- The hinge pin of a drone's folding landing leg.
- Datum: one outer face of the leg's fork. The other outer face is 15 mm away.
- The fork's cheeks are 3.4 mm thick. Between them sits a fixed lug, 8 mm thick. All have 4 mm bores.
- The leg turns 72 degrees by hand, a few times a day.
- Load in a hard landing: about 730 N across the pin, from the lug into both cheeks.
- It must not work loose in flight, and must come out in the field to change a leg.
- Wet grass and dust. 400 a year.

Removal in the field rules out a pressed or riveted pin, and a screw would put its thread in the bore. A plain headed pin with a spring clip does both jobs. It is turned in one setting from 303 stainless, since it lives in wet grass.

The shank is 3.95 mm, 0.05 mm under the bores, so it slides in by hand and the leg turns without much shake. In double shear it sees 730 / (2 x 12.3 mm²) = 30 MPa. Bending governs: with the load spread evenly over lug and cheeks, and 0.1 mm of gap on each side, 365 N x (1.7 + 0.1 + 2) mm = 1,387 N mm, and on a section modulus of 6.05 mm³ that is 229 MPa. Soft 303 may yield at 190 MPa, so the bar must be cold-drawn, with a proof stress of at least 350 MPa.

A 7 mm head, 1.5 mm thick, bears on one face of the fork. The groove for a DIN 6799 clip starts 15.2 mm from the head, just outside the far face. It is 3.2 mm across and 0.7 mm wide. This weakest section lies outside both shear planes and only keeps the pin in place. Beyond it 1.5 mm of shank backs the clip, and a 0.4 mm chamfer leads the pin in.

CAD program (CadQuery, mm):

```python
"""Leg pin."""

import cadquery as cq

LEAD_IN = 0.4
PIN_D, PIN_PLAY, PIN_HEAD, PIN_GROOVE, PIN_TIP = 4, 0.05, (7, 1.5), (3.2, 0.7), 1.5  # groove for a DIN 6799 clip
SOCKET_FLATS = 15

PIN_END = SOCKET_FLATS + 0.2 + PIN_GROOVE[1] + PIN_TIP

pin = (
    cq.Workplane("XY")
    .circle(PIN_HEAD[0] / 2)
    .extrude(-PIN_HEAD[1])
    .union(
        cq.Workplane("XY")
        .circle((PIN_D - PIN_PLAY) / 2)
        .extrude(PIN_END)
        .faces(">Z")
        .chamfer(LEAD_IN)
    )
)

groove = (
    cq.Workplane("XY", origin=(0, 0, PIN_END - PIN_TIP))
    .circle(PIN_D)
    .circle(PIN_GROOVE[0] / 2)
    .extrude(-PIN_GROOVE[1])
)

result = pin.cut(groove)
```
